Twenty small seats a year are needed for the ends of compression springs, one at each end of two springs. Each spring is 15 mm outside, of 1.6 mm wire, and surrounds a ground steel rod of 7.96 mm that slides through the lower seat at up to 3.3 m/s. Datum: the flat plate on which the seat rests, with z along the rod. The plates at the two ends of a spring are 75.5 mm apart at rest and 39 mm apart when wound. The spring pushes with up to 80 N. Its coils must not scrape the rod or buckle, and the two seats must never meet. No lubricant, indoors, long days of repeated cycles.

With no lubricant and a rod rushing through, I want a plastic that slides well on steel and turns cleanly: acetal, turned and parted from rod.

A flange of 15 mm, 1.5 thick, matches the spring's outside. The wire bears on about 67 mm², so 80 N is only 1.2 MPa. From it a sleeve of 11.3 mm stands inside the coils, which have 11.8 mm, so they move freely but can't reach the rod. The bore of 8.3 mm clears the rod by 0.17 mm all round; the rod has its own bushes, and the seat should not guide it.

The length is set by the wound state. At 18 mm each, two seats fill 36 of the 39 mm, so they hold nearly the whole compressed spring and still leave 3 mm between their noses. Each nose is tapered, so that coils slide onto it without catching.

The model, in CadQuery:

```python
"""Spring guide. Seats one end of a spring, and keeps its coils off the rod."""

import cadquery as cq

LEAD_IN = 0.3
SPRING_OD = 15
GUIDE_D, GUIDE_BORE, GUIDE_L, GUIDE_FLANGE_T = 11.3, 8.3, 18, 1.5


def turned(*points):
    """A solid of revolution about z through (radius, height) points."""
    return cq.Workplane("XZ").polyline(points).close().revolve(360, (0, 0), (0, 1))


def guide_profile():
    """(radius, z) from the nose to the flange's rim."""
    r = GUIDE_D / 2
    return [(r - 2 * LEAD_IN, GUIDE_L), (r, GUIDE_L - 4 * LEAD_IN), (r, GUIDE_FLANGE_T), (SPRING_OD / 2, GUIDE_FLANGE_T)]


result = turned((GUIDE_BORE / 2, 0), (GUIDE_BORE / 2, GUIDE_L), *guide_profile(), (SPRING_OD / 2, 0))
```
